Design the upper shell of a folding drone arm; a screwed cover closes it from below. Origin: rotor axis crossing motor axis; x outward, z up, mm. 500,000 a year.
- Hinge: upright, at x -75. A 5.25 socket starts at z 4.6; a shelf lies at z -2.1. The arm folds 114° clockwise from above. Stops touch the neck 4.5 either side of its centreline, the folded one 16.4 to 19.5 from the hinge.
- Two 0.8 motor leads, plug already fitted, leave through the hinge.
- Motor: 8.5 x 20, front at x -10.1, inserted from below; needs cooling.
- Rotor shaft: two flanged bushes, 4 across and 2.5 long, flange seats at z 6 and z -0.4. A gear of 7.9 radius turns below them.
- Cover: meets the shell at z -4.85, but at z -0.85 under the neck, with a ramp from x -53.5 to x -49; 1.4 thread-forming screws at (-12, ±7), (-40, 0), (9.7, 0), the last two through pads that rise to z -3.7.
- Thrust 0.51 N, so 4 N sideways on the upper pivot.
- Leave a seat for a clip-on guard outboard.

The motor and the gear go in from below, so the shell is an open trough, which a two-plate mould makes in ABS. Walls are 1.0 mm, or 2.0 mm along the neck, and the beam is 11.4 mm wide round the motor.

Both bushes sit in one tower, bored 3.95 mm for a press fit. One piece of plastic then sets their line and the depth of the gear below. Two saddles locate the motor, a rib stands behind it, and six 2.9 mm holes above it let the rotor's draught in.

The upper pivot is 5 mm across with a 3 mm bore. The plug wouldn't pass that bore, so a 1.2 mm slot lets the leads in from the side. It is turned 40° from the arm's line, away from where thrust presses the pivot.

The neck is 9 mm wide. It widens 16.5 mm from the hinge on one side, but only at 21.5 mm on the folding side, where the folded stop needs a straight face. A notched band with two ribs at the pod's end takes the guard.

The model, in CadQuery:

```python
"""Rear left arm."""

import math
import cadquery as cq

WALL = 1.1  # roof of the pod's raised ring
THIN = 1.0  # the arm's walls
COVER = 1.15  # thickness of the cover
DRAFT = 1.0
BORE_DRAFT = 0.6
GRIP = 0.05  # moulded press fits, on the diameter
SMALL_PILOT = 1.1
ARM_LENGTH = 75
ARM_HALF_W, ARM_HALF_H, ARM_EDGE_R = 5.7, 6, 0.5
ARM_RIM = COVER - ARM_HALF_H
NECK_R, NECK_LOW, NECK_TOP = 4.5, -2, 4.5
STEP_OUTER, STEP_INNER = 16.5, 21.5  # slanted step from neck to beam, measured from the hinge
REAR_RAMP = (21, 25.5)
PIVOT_D, PIVOT_BORE, PIVOT_H = 5, 3, 2.5  # hollow upper pivot
LEAD_SLOT = 1.2
LEAD_SLOT_ANGLE = 40
POD_R, POD_TOP, POD_RING_R, POD_DISH_R, POD_BLEND_R = 10.1, 7.5, 9, 5.3, 4
VENT_D, VENT_X, VENT_PITCH = 2.9, -19, (5, 4.2)
EAR_X, EAR_Y, EAR_D, EAR_TOP, EAR_POST_D, EAR_POST_TOP = -12, 7, 4.2, -2.5, 3.2, 3.5
EARS = [(EAR_X, EAR_Y), (EAR_X, -EAR_Y)]
MID_SCREW, END_SCREW, END_BOSS_D, RECESS_D = (-40, 0), (9.7, 0), 3, 3  # sunk flush in the cover
COVER_TOP = ARM_RIM + COVER  # top of the cover's screw pads and spigots
CLIP_R, CLIP_BLEND_ANGLE, CLIP_TOP = 12.2, 64, 0.7  # the guard's seat, a band that blends into the pod
CLIP_NOTCH = (11.3, 3.4, -2.5)  # its back, half width and floor; it is open upward
CLIP_RIB_ANGLE, CLIP_RIB_D, CLIP_RIB_TOP = 28, 2.6, 4.2
KNUCKLE_PAD = (1.6, 23, 2.4)  # thicker walls along the neck: from and to along the arm, half width left free
SADDLE_X = (-16.5, -26.5)
TOWER_D, TOWER_LOW = 6.4, -0.4
MOTOR_D = 8.5
MOTOR_L = 20
MOTOR_NOSE = 3
MOTOR_X = -10.1
BUSH_BORE = 2
BUSH_D = 4
BUSH_L = 2.5


def tan(angle):
    return math.tan(math.radians(angle))


def polar(r, angle, about=(0, 0)):
    return about[0] + r * math.cos(math.radians(angle)), about[1] + r * math.sin(math.radians(angle))


def beside(hinge, heading, points):
    """Points given along and across a heading from the hinge, in plan."""
    return [polar(across, heading + 90, polar(along, heading, hinge)) for along, across in points]


def rect(x0, y0, x1, y1):
    return [(x0, y0), (x1, y0), (x1, y1), (x0, y1)]


def inset(points, by):
    """An outline moved inward, with mitred corners."""
    corners = [cq.Vector(*p) for p in points]
    sense = math.copysign(1, sum(a.cross(b).z for a, b in zip(corners, corners[1:] + corners[:1])))
    moved = []
    for a, b, c in zip(corners[-1:] + corners[:-1], corners, corners[1:] + corners[:1]):
        m, n = (cq.Vector(-d.y, d.x).normalized() * sense for d in (b - a, c - b))
        p = b + (m + n) * (by / (1 + m.dot(n)))
        moved.append((p.x, p.y))
    return moved


def prism(points, root, tip, draft=DRAFT):
    """An outline at the level root, drawn out to the level tip and narrowing on the way."""
    ends = ((points, root), (inset(points, abs(tip - root) * tan(draft)), tip))
    wires = [cq.Wire.makePolygon([cq.Vector(x, y, z) for x, y in outline], close=True) for outline, z in ends]
    return cq.Workplane(obj=cq.Solid.makeLoft(wires, True))


def post(at, d, root, tip, draft=DRAFT):
    """A round boss or core pin, d across at the level root."""
    height = abs(tip - root)
    base, way = cq.Vector(at[0], at[1], root), cq.Vector(0, 0, math.copysign(1, tip - root))
    if draft:
        return cq.Workplane(obj=cq.Solid.makeCone(d / 2, d / 2 - height * tan(draft), height, base, way))
    return cq.Workplane(obj=cq.Solid.makeCylinder(d / 2, height, base, way))


def turned(profile, at=(0, 0)):
    """A profile (r, z) revolved about an upright axis."""
    return cq.Workplane("XZ", origin=(at[0], at[1], 0)).polyline(profile).close().revolve(360, (0, 0, 0), (0, 1, 0))


def bore(at, d, mouth, end, lead=0.3):
    """A hole with a lead-in at its mouth."""
    way = math.copysign(1, end - mouth)
    return turned([(0, mouth - way * 0.1), (d / 2 + lead + 0.1, mouth - way * 0.1), (d / 2, mouth + way * lead), (d / 2, end), (0, end)], at)


def pilot(at, d, mouth, end):
    """A drafted pilot hole for a thread-forming screw, d across at half its depth."""
    way, taper = math.copysign(1, end - mouth), abs(end - mouth) / 2 * tan(BORE_DRAFT)
    return turned([(0, mouth - way * 0.1), (d / 2 + taper + 0.25, mouth - way * 0.1), (d / 2 + taper, mouth + way * 0.15), (d / 2 - taper, end), (0, end)], at)


def peg(at, d, root, tip, lead=0.3):
    """A pin with a lead-in at its tip."""
    way = math.copysign(1, tip - root)
    return turned([(0, root), (d / 2, root), (d / 2, tip - way * lead), (d / 2 - lead, tip), (0, tip)], at)


def underside(ramp, lift):
    """All that lies below an arm's underside, raised by lift."""
    start, end = (x - ARM_LENGTH + 0.4 * lift for x in ramp)
    profile = [(-130, NECK_LOW + lift), (start, NECK_LOW + lift), (end, lift - ARM_HALF_H), (60, lift - ARM_HALF_H), (60, -80), (-130, -80)]
    return cq.Workplane("XZ").polyline(profile).close().extrude(60, both=True)


def neck(wall):
    """The arm's neck and knuckle; with a wall, the room inside them."""
    def ring(z):
        r, x0, x1 = NECK_R - wall - (z - NECK_LOW) * tan(BORE_DRAFT), -ARM_LENGTH, -45
        return (
            cq.Workplane(origin=(0, 0, z))
            .moveTo(x0, r)
            .threePointArc((x0 - r, 0), (x0, -r))
            .lineTo(x1, -r)
            .lineTo(x1, r)
            .close()
            .val()
        )
    return cq.Workplane(obj=cq.Solid.makeLoft([ring(-7), ring(NECK_TOP - wall)], True))


def arm_room():
    inner = POD_R - THIN
    pod = turned([(0, -7), (inner + 0.03, -7), (inner - 0.2, 5), (POD_RING_R - 0.9, 5), (POD_RING_R - 1.2, POD_TOP - WALL), (POD_DISH_R + 1.2, POD_TOP - WALL), (POD_DISH_R + 0.8, 5), (0, 5)])
    beam = prism(rect(STEP_INNER + 1.2 - ARM_LENGTH, THIN - ARM_HALF_W, MOTOR_X + 0.15, ARM_HALF_W - THIN), -7, ARM_HALF_H - THIN, BORE_DRAFT)
    return [pod, beam, neck(THIN)]


def saddle_slot(x0, x1, d, way):
    """A U-shaped seat for the motor, open downward (way -1) or upward (way 1)."""
    return (
        cq.Workplane("YZ", origin=(x0, 0, 0))
        .circle(d / 2)
        .extrude(x1 - x0)
        .polyline([(-d / 2, 0), (d / 2, 0), (d / 2 + 0.1, 8 * way), (-d / 2 - 0.1, 8 * way)])
        .close()
        .extrude(x1 - x0)
    )


def clip_outline(z):
    """The band at the pod's end, on which a guard clips, at the height z."""
    shrink = max(z - ARM_RIM, 0) * tan(DRAFT)
    return (
        cq.Workplane(origin=(0, 0, z))
        .moveTo(*polar(CLIP_R - shrink, -CLIP_RIB_ANGLE))
        .threePointArc(polar(CLIP_R - shrink, 0), polar(CLIP_R - shrink, CLIP_RIB_ANGLE))
        .lineTo(*polar(POD_R - 0.3 - shrink, CLIP_BLEND_ANGLE))
        .lineTo(*polar(POD_R - 0.3 - shrink, -CLIP_BLEND_ANGLE))
        .close()
        .val()
    )


def pod_blend(side, low, top, draft):
    """The fillet between the pod and one flank of the beam."""
    y = ARM_HALF_W + POD_BLEND_R
    x, reach = -math.sqrt((POD_R + POD_BLEND_R) ** 2 - y * y), (POD_R - 0.5) / (POD_R + POD_BLEND_R)
    corner = [(x, side * (ARM_HALF_W - 0.5)), (x, side * y), (x * reach, side * y * reach), (x * reach, side * (ARM_HALF_W - 0.5))]
    return prism(corner, low, top, 0).cut(post((x, side * y), 2 * POD_BLEND_R + 0.2, low, top + 1, -draft))


def end_tab(grow):
    """Outline of the cover's tab at the pod's end."""
    half = RECESS_D / 2 + 0.9 + grow
    return rect(END_SCREW[0] - half, -half, CLIP_R + 1, half)


def end_notch():
    return prism(end_tab(0.1), ARM_RIM - 1, COVER_TOP, 0)


def lead_slot(hand):
    slot = beside((-ARM_LENGTH, 0), 180 + hand * LEAD_SLOT_ANGLE, rect(0, -LEAD_SLOT / 2, NECK_R + 0.5, LEAD_SLOT / 2))
    return prism(slot, NECK_TOP + PIVOT_H, NECK_LOW, -BORE_DRAFT)


def arm(ramp, hand):
    """An arm's shell; hand is 1 where it folds anticlockwise, seen from above."""
    step = [(STEP_OUTER - ARM_LENGTH, -hand * ARM_HALF_W), (-5, -hand * ARM_HALF_W), (-5, hand * ARM_HALF_W), (STEP_INNER - ARM_LENGTH, hand * ARM_HALF_W)]

    # Beam, neck and pod
    shell = prism(step, ARM_RIM, ARM_HALF_H).edges(">Z").edges("<Y or >Y").fillet(ARM_EDGE_R)
    shell = shell.union(neck(0))
    shell = shell.union(turned([
        (0, ARM_RIM), (POD_R, ARM_RIM), (POD_R - 0.2, ARM_HALF_H - 0.5), (POD_R - 0.7, ARM_HALF_H + 0.1), (POD_RING_R, ARM_HALF_H + 0.1), (POD_RING_R - 0.1, POD_TOP - 0.5), (POD_RING_R - 0.6, POD_TOP),
        (POD_DISH_R + 0.6, POD_TOP), (POD_DISH_R, ARM_HALF_H), (0, ARM_HALF_H),
    ]))
    for side in (1, -1):
        shell = shell.union(pod_blend(side, ARM_RIM, ARM_HALF_H - ARM_EDGE_R - 0.1, DRAFT))
    back, half, floor = CLIP_NOTCH
    band = cq.Workplane(obj=cq.Solid.makeLoft([clip_outline(ARM_RIM), clip_outline(CLIP_TOP)], True))
    shell = shell.union(band.cut(prism(rect(back, -half, CLIP_R + 1, half), floor, CLIP_TOP + 1, -DRAFT)))
    for side in (1, -1):
        shell = shell.union(post(polar(POD_R + 0.2, side * CLIP_RIB_ANGLE), CLIP_RIB_D, CLIP_TOP - 1, CLIP_RIB_TOP))

    # Screw ears and the upper pivot
    for x, y in EARS:
        shell = shell.union(post((x, y), EAR_D, ARM_RIM, EAR_TOP))
        shell = shell.union(post((x, y * 0.95), EAR_POST_D, ARM_RIM, EAR_POST_TOP))
    shell = shell.union(peg((-ARM_LENGTH, 0), PIVOT_D, NECK_TOP - 0.5, NECK_TOP + PIVOT_H))
    for room in arm_room():
        shell = shell.cut(room)

    # Knuckle pads, bearing tower, motor saddles, end rib and screw bosses
    start, end, free = KNUCKLE_PAD
    for side in (1, -1):
        shell = shell.union(prism(rect(start - ARM_LENGTH, side * free, end - ARM_LENGTH, side * (NECK_R - 0.6)), NECK_TOP - 0.5, NECK_LOW, BORE_DRAFT))
    shell = shell.union(post((0, 0), TOWER_D, 5.2, TOWER_LOW))
    shell = shell.union(post(MID_SCREW, 3.4, 5.2, COVER_TOP, BORE_DRAFT))
    shell = shell.union(post(END_SCREW, END_BOSS_D, 5.2, COVER_TOP, BORE_DRAFT).intersect(post((0, 0), 2 * POD_R - THIN, COVER_TOP, 6, 0)))
    shell = shell.cut(end_notch())
    for x in SADDLE_X:
        shell = shell.union(prism(rect(x - 0.5, -5, x + 0.5, 5), 5.2, 0.1, BORE_DRAFT).cut(saddle_slot(x - 1, x + 1, MOTOR_D, -1)))
    shell = shell.union(prism(rect(MOTOR_X - MOTOR_L - 1.2, -5, MOTOR_X - MOTOR_L - 0.1, 5), 5.2, 2, BORE_DRAFT))
    shell = shell.cut(saddle_slot(MOTOR_X - 1, -8, MOTOR_NOSE + 0.1, -1))
    shell = shell.cut(underside(ramp, COVER))
    shell = (
        shell
        .cut(bore((0, 0), BUSH_D - GRIP, ARM_HALF_H, ARM_HALF_H - BUSH_L - 0.15, 0.2))
        .cut(bore((0, 0), BUSH_D - GRIP, TOWER_LOW, TOWER_LOW + BUSH_L + 0.15, 0.2))
        .cut(post((0, 0), BUSH_BORE + 0.7, 0, 5, 0))
        .cut(post((-ARM_LENGTH, 0), PIVOT_BORE, 3, 8))
        .cut(lead_slot(hand))
    )
    for at in EARS:
        shell = shell.cut(pilot(at, SMALL_PILOT, ARM_RIM, ARM_RIM + 5.5))
    for at in (MID_SCREW, END_SCREW):
        shell = shell.cut(pilot(at, SMALL_PILOT, COVER_TOP, COVER_TOP + 3.4))
    vents = cq.Workplane(origin=(VENT_X, 0, ARM_HALF_H)).rarray(*VENT_PITCH, 3, 2).circle(VENT_D / 2).extrude(-THIN)
    return shell.cut(vents)


result = arm(REAR_RAMP, -1)
```
